At the robot's tail a small locked door covers the charging socket and the battery isolator. Design the door: 100 a year, white like the body, out in sun and rain, opened several times a day.

All positions are from the middle of the opening, depths from the body's outer face.
- Opening: 221.6 wide, 61.6 high, corners 2.5.
- Hinge: two fixed lugs from behind, each 8 wide and 6 thick, centred 98 to either side, with noses of 3 radius about the pins. Their axis is 25 below the middle and 5 deep. Steel pins of 2 mm, 24 long, go in from the door's ends.
- Stops: two ledges behind the top edge, 3 deep.
- Lock: a bought 12 mm cam lock with two flats 10.6 apart, 20 above the middle, held by a nut from behind.

The door should lie flush when shut and swing down past 90°.

With the ledges 3 mm behind the outer face, a flush door is 3 mm thick. It measures 220 × 60 mm, which leaves a 0.8 mm gap along each side.

The lower edge is a full round of 5 mm radius about the hinge axis. That equals the axis's depth, so the round lies flush with the face and turns in its gap. Square ends would strike the body: they would clear the opening's 2.5 mm corners by only 0.1 mm, and the lugs let the door shift 0.5 mm sideways. So the end edges of the round's lower half, and the front face's side edges up to 12 mm from the bottom, are rounded by 2 mm. These are the edges that pass the corners as the door swings, and at least 0.3 mm now stays free there. Slots 9 mm wide take the lugs from behind and leave up to 1.6 mm of skin over them. The pin holes are 2.3 mm, free on the pins, and run 26 mm in from each end.

The lock's hole copies its two flats with 0.4 mm to spare, so the barrel can't turn with the key.

Round edge and long pin holes would need slides in a mould. Sintered PA12 makes them in one piece without a tool, which suits 100 a year. It is painted to match.

CAD program (CadQuery, mm):

```python
"""Hatch."""

import math

import cadquery as cq

HATCH_W = 220
HATCH_H = 60
HATCH_T = 3
LOCK_RISE = 20
KNUCKLE_R = 5
END_ROUND = 2  # clears the corners of the body's opening
END_RISE = 12  # so far up from the bottom the front face's side edges are rounded
LUG_X = 98
LUG_W = 8
HATCH_PIN = 2
LOCK_D = 12
LOCK_AF = 10.6

HINGE = (KNUCKLE_R - HATCH_H / 2, -KNUCKLE_R)

END = cq.Plane.named("YZ", origin=(-HATCH_W / 2, 0, 0))

y, z = HINGE
rise_y = END_RISE - HATCH_H / 2

# the round's lower half and the face above it, so that one rounding runs along both
front = (
    cq.Workplane(END)
    .moveTo(y, 0)
    .threePointArc((y - KNUCKLE_R, z), (y, z - KNUCKLE_R))
    .lineTo(y, -HATCH_T)
    .lineTo(rise_y, -HATCH_T)
    .lineTo(rise_y, 0)
    .close()
    .extrude(HATCH_W)
    .edges("%CIRCLE")
    .fillet(END_ROUND)
)

# the rest of the round, behind the face
back = (
    cq.Workplane(END)
    .moveTo(y, -HATCH_T)
    .lineTo(y + math.sqrt(KNUCKLE_R**2 - (KNUCKLE_R - HATCH_T) ** 2), -HATCH_T)
    .threePointArc((y + KNUCKLE_R, z), (y, z - KNUCKLE_R))
    .close()
    .extrude(HATCH_W)
)
lower_edge = front.union(back)

hatch = (
    cq.Workplane("XY", origin=(0, END_RISE / 2, 0))
    .rect(HATCH_W, HATCH_H - END_RISE)
    .extrude(-HATCH_T)
    .edges("|Z and >Y")
    .fillet(2)
    .union(lower_edge)
)

for s in (-1, 1):
    lug_slot = (
        cq.Workplane("XY", origin=(s * LUG_X, y - 2, -1.6))
        .rect(LUG_W + 1, 14)
        .extrude(-12)
        .edges("|Z")
        .fillet(0.5)
    )
    pin_hole = (
        cq.Workplane("YZ", origin=(s * HATCH_W / 2, y, z))
        .circle((HATCH_PIN + 0.3) / 2)
        .extrude(-s * 26)
    )
    hatch = hatch.cut(lug_slot).cut(pin_hole)

lock_plane = cq.Workplane("XY", origin=(0, LOCK_RISE, 0))
double_d = (
    lock_plane.circle(LOCK_D / 2 + 0.2)
    .extrude(-HATCH_T)
    .intersect(
        cq.Workplane("XY", origin=(0, LOCK_RISE, 0))
        .rect(LOCK_AF + 0.4, 2 * LOCK_D)
        .extrude(-HATCH_T)
    )
)

result = hatch.cut(double_d)
```
